We need the cross beam that carries the logs on a forestry carrier's bunk, 150 a year. It rests on two upright 10 mm lugs, centred 240 mm either side of the middle; their top edge is the datum. Just outside each lug, an 8 mm hinge plate holds the beam from below and on both sides, up to 10 mm under its top. A toothed strip for the logs is welded along its top. Each end is closed by a flat plate against which a side stake leans. These plates stand 411 mm from the middle at datum height and lean outward by 7°. The stakes are 60 mm wide, and the ears that hold them are welded to the beam's front and rear faces with 2 mm of play in all. The load is 500 kg, or 9.8 kN with shocks doubled, and may come from a single heavy log in the middle. Bark, water and frost are normal.

The worst case is one log in the middle of a 480 mm span: 9.8 kN × 0.48 m / 4 = 1.18 kN m. Logs leaning on a stake also twist and bend the ends, so a closed section is better than an angle or channel.

I choose 60 × 80 × 4 mm box in S355, standing on edge. Its modulus is about 22 cm³, which gives 54 MPa and leaves a reserve for the stakes and for logs dropped from the crane. The 60 mm width equals the stake's; 1 mm packers under the ears then give the stake its play.

The beam is sawn to 832 mm at mid-height, with both ends cut at 7° so that they open upward. The end plates then lie flat, and the stakes get their lean from the saw cut alone. It has no holes: everything is welded to it, and the whole is powder coated.

CAD program (CadQuery, mm):

```python
"""Bunk beam, along x with z up. The origin is at its middle and mid-height, 40 mm above the lugs' top edge."""

import math
import cadquery as cq

PAINTED_PLAY = 1.5
BUNK = (60, 80, 4)
STAKE = (60, 50, 3)
STAKE_Y = 450
STAKE_LEAN = 7
HEEL_T = 8


def tan(angle):
    return math.tan(math.radians(angle))


def cos(angle):
    return math.cos(math.radians(angle))


def box_bar(section, half, bevel):
    """A square or oblong tube along x; each end is cut at a bevel (about y)."""
    w, h, wall = section
    outer = cq.Workplane("YZ").rect(w, h).extrude(half + 100, both=True).edges("|X").fillet(2 * wall)
    bore = (
        cq.Workplane("YZ")
        .rect(w - 2 * wall, h - 2 * wall)
        .extrude(half + 100, both=True)
        .edges("|X")
        .fillet(wall)
    )
    top, bottom = half + h * tan(bevel), half - h * tan(bevel)
    ends = (
        cq.Workplane("XZ")
        .polyline([(-bottom, -h), (bottom, -h), (top, h), (-top, h)])
        .close()
        .extrude(w, both=True)
    )
    return outer.cut(bore).intersect(ends)


BUNK_HALF = STAKE_Y - ((STAKE[1] + PAINTED_PLAY) / 2 + HEEL_T) / cos(STAKE_LEAN)

result = box_bar(BUNK, BUNK_HALF, STAKE_LEAN)
```
